All lines of a robot arm enter at the rear of its pedestal. This part closes the opening there and carries the connectors. 200 are needed a year.

Positions are from the panel's centre, seen from outside.

- Pedestal: flat pad 102.5 mm wide, with an opening 80.5 × 46.5 mm and four M4 threads at (±45, ±28).
- Motor socket at the centre: body 28 mm across, flange 35 mm square, four M3 screws at (±13.5, ±13.5) driven from outside. Loose nuts behind it are not wanted.
- Air inlet at (−29, 0) and signal socket at (29, 0): M12 bulkheads, each with a nut 15 mm across flats behind.
- An M4 earth screw from the inside at (26, 17), with a ring terminal 8 mm across.
- It takes the pull of plugging and unplugging, in a dry indoor cell, and must conduct to earth.

The panel has to hold threads without nuts, conduct, and stay flat when plugs are pulled. I cut it by laser from 3.04 mm mild steel, tap it and have it zinc plated. That thickness gives the M3 socket screws six turns of thread and the M4 earth screw four. In 1.9 mm sheet the earth screw would have under three.

The blank is 100 × 66 mm with 5 mm corners, so it covers the opening by almost 10 mm all round and stays on the pad. The four fixing holes are 4.5 mm, clear for M4. The socket's hole is 28.5 mm, and the two bulkheads get 12.4 mm.

The earth thread is 17 mm above the signal socket's line. The ring terminal clears that socket's nut and still lies inside the pedestal's opening.

There are no bends: the part is one laser cut and five tapped holes.

The part in build123d (millimetres):

```python
"""Connector panel."""

from collections import namedtuple
from build123d import *

Z = Vector(0, 0, 1)
PITCH = {2.5: 0.45, 3: 0.5, 4: 0.7, 5: 0.8, 6: 1, 8: 1.25, 10: 1.5}
CORE = {2.5: 2.05, 3: 2.5, 4: 3.3, 5: 4.2, 6: 5, 8: 6.8, 10: 8.5}
CLEAR = {2.5: 2.9, 3: 3.4, 4: 4.5, 5: 5.5, 6: 6.6, 8: 9, 10: 11}
CAST_R = 3
PANEL_Z = 58
PANEL = (100, 66)
PANEL_T = 3.04
BATTERY_Z, BATTERY_PLATE = 134, (100, 80)  # another plate, above this panel on the pedestal; it doesn't shape this part
REAR_PADS = [(PANEL_Z, PANEL), (BATTERY_Z, BATTERY_PLATE)]
SOCKET_D = 12.4
Holes = namedtuple("Holes", "spots along d depth kind sink", defaults=("drill", None))  # kind: drill, ream, tap or tap through; sink: (diameter, depth), or (diameter,) for a countersink
PANEL_SCREWS, BATTERY_PLATE_SCREWS = [[(y * (wide / 2 - 5), at + z * (high / 2 - 5)) for y in (-1, 1) for z in (-1, 1)] for at, (wide, high) in REAR_PADS]


def spun(points, plane=Plane.XY, mode=Mode.ADD, rounded=()):
    """Revolves a half section of (radius, height) about the plane's normal; rounded numbers the corners that get a cast radius."""
    with BuildSketch(Plane(plane.origin, plane.x_dir, -plane.y_dir), mode=Mode.PRIVATE) as half:
        Polygon(*points, align=None)
        if rounded:
            fillet([half.vertices().sort_by_distance((*points[k], 0))[0] for k in rounded], CAST_R)
    return revolve(half.sketch, Axis(plane.origin, plane.z_dir), mode=mode)


def drill(*patterns):
    """Cuts patterns of holes; a blind thread's core hole runs on for three pitches."""
    for spots, along, d, depth, kind, sink in patterns:
        wall = [(d / 2, 0), (d / 2, depth)] if not sink else [(sink[0] / 2, 0), (d / 2, (sink[0] - d) / 2), (d / 2, depth)] if len(sink) == 1 else [(sink[0] / 2, 0), (sink[0] / 2, sink[1]), (d / 2, sink[1]), (d / 2, depth)]
        if kind == "tap":
            wall += [(CORE[d] / 2, depth), (CORE[d] / 2, depth + 3 * PITCH[d])]
        cutter = spun([(0, -2), (wall[0][0], -2), *wall[1 if len(sink or ()) != 1 else 0:], (0, wall[-1][1])], mode=Mode.PRIVATE)
        add([Plane(Vector(spot), z_dir=along).location * cutter.solid() for spot in spots], mode=Mode.SUBTRACT)


def plate(blank, holes, thickness):
    with BuildPart() as sheet:
        with BuildSketch():
            add(blank)
            for x, y, d in holes:
                with Locations((x, y)):
                    Circle(d / 2, mode=Mode.SUBTRACT)
        extrude(amount=thickness)
    return sheet.part


def rounded_blank(w, h, r, middle=(0, 0)):
    with BuildSketch(mode=Mode.PRIVATE) as blank:
        with Locations(middle):
            RectangleRounded(w, h, r)
    return blank.sketch


SOCKET_AT, SOCKET_SCREWS, INLET_AT, SIGNAL_AT = (0, 0), [(x, y) for x in (-13.5, 13.5) for y in (-13.5, 13.5)], (-29, 0), (29, 0)
EARTH_AT = (26, 17)
PANEL_HOLES = {"socket": Holes([(x, y, PANEL_T) for x, y in SOCKET_SCREWS], -Z, 3, PANEL_T, "tap through"), "earth": Holes([(*EARTH_AT, PANEL_T)], -Z, 4, PANEL_T, "tap through")}

with BuildPart() as panel:
    add(plate(rounded_blank(*PANEL, 5), [*[(y, z - PANEL_Z, CLEAR[4]) for y, z in PANEL_SCREWS], (*SOCKET_AT, 28.5), (*INLET_AT, SOCKET_D), (*SIGNAL_AT, SOCKET_D)], PANEL_T))
    drill(*PANEL_HOLES.values())

result = panel.part
```
